Four of these stand on a robot's deck and catch its tray each time it swings level, thousands of times a week. Then they carry the load while driving: up to 80 N on one of them when a heavy parcel lies off centre.

The deck is a 3 mm plastic wall with a plain round hole of 12 mm for each. The tray's underside slopes there by about 30 degrees, so it touches one side first. On that side, 6 mm from the hole's axis, it comes to rest about 28.5 mm above the deck's top. Below the deck there is 15 mm of free room, but no hand can reach in once the shell is on; a worn one must come out and a new one go in from above. The hall is dusty and 0 to 40 °C. The tray must not rattle. We need 12,000 a year.

Soft landings by the thousand call for rubber, and natural rubber springs back well. I compression mould it in a split mould round a core pin.

The rest is 18 across and 30 high. Where the tray meets its rounded edge it stands 29.4, about 1 mm more than the gap, so the closed tray sits under light pressure and shouldn't rattle. The top edge has a 5 mm radius, because the sloping tray meets one side first and would wear a sharp corner.

It fastens itself. A 12 mm neck fills the hole, and below it a barb of 13.6 grips behind the deck, with a tapered end to lead it in. The rest is hollow from below, so the barb can fold inward as it is pushed through from above or pulled out again. The bore narrows from 7.2 to 6.4, which frees the core pin, and ends under a solid top of 5.5.

80 N on the ring of 141 mm² that stands on the deck is about 0.6 MPa on average.

CAD program (FreeCAD, mm):

```python
"""Tray rest. A hollow rubber buffer whose barb is pushed through the deck."""

import math

import FreeCAD as App
import Part
from FreeCAD import Vector

SHELL_WALL = 3
REST_D = 18
REST_H = 30
REST_NECK = 12


def outline(corners):
    """A polygon in the XZ plane from its corners (x, z) or (x, z, radius)."""
    points = [Vector(c[0], 0, c[1]) for c in corners]
    bends = []
    for i, corner in enumerate(corners):
        p = points[i]
        if len(corner) == 2:
            bends.append([p])
            continue
        radius = corner[2]
        back = (points[i - 1] - p).normalize()
        ahead = (points[(i + 1) % len(points)] - p).normalize()
        half = back.getAngle(ahead) / 2
        start = p + back * (radius / math.tan(half))
        end = p + ahead * (radius / math.tan(half))
        middle = p + (back + ahead).normalize() * (radius / math.sin(half) - radius)
        bends.append([start, middle, end])
    edges = []
    for bend, following in zip(bends, bends[1:] + bends[:1]):
        if len(bend) == 3:
            edges.append(Part.Arc(*bend).toShape())
        edges.append(Part.LineSegment(bend[-1], following[0]).toShape())
    return Part.Face(Part.Wire(edges))


r, neck = REST_D / 2, REST_NECK / 2
rest = outline([(0, REST_H), (r - 0.3, REST_H, 5), (r, 0), (neck, 0), (neck, -SHELL_WALL), (neck + 0.8, -SHELL_WALL), (neck + 0.8, -SHELL_WALL - 0.6),
                (neck - 0.8, -SHELL_WALL - 4), (3.6, -SHELL_WALL - 4), (3.2, REST_H - 5.5, 2), (0, REST_H - 5.5)]).revolve(Vector(0, 0, 0), Vector(0, 0, 1), 360)

result = rest
Part.show(result)
```
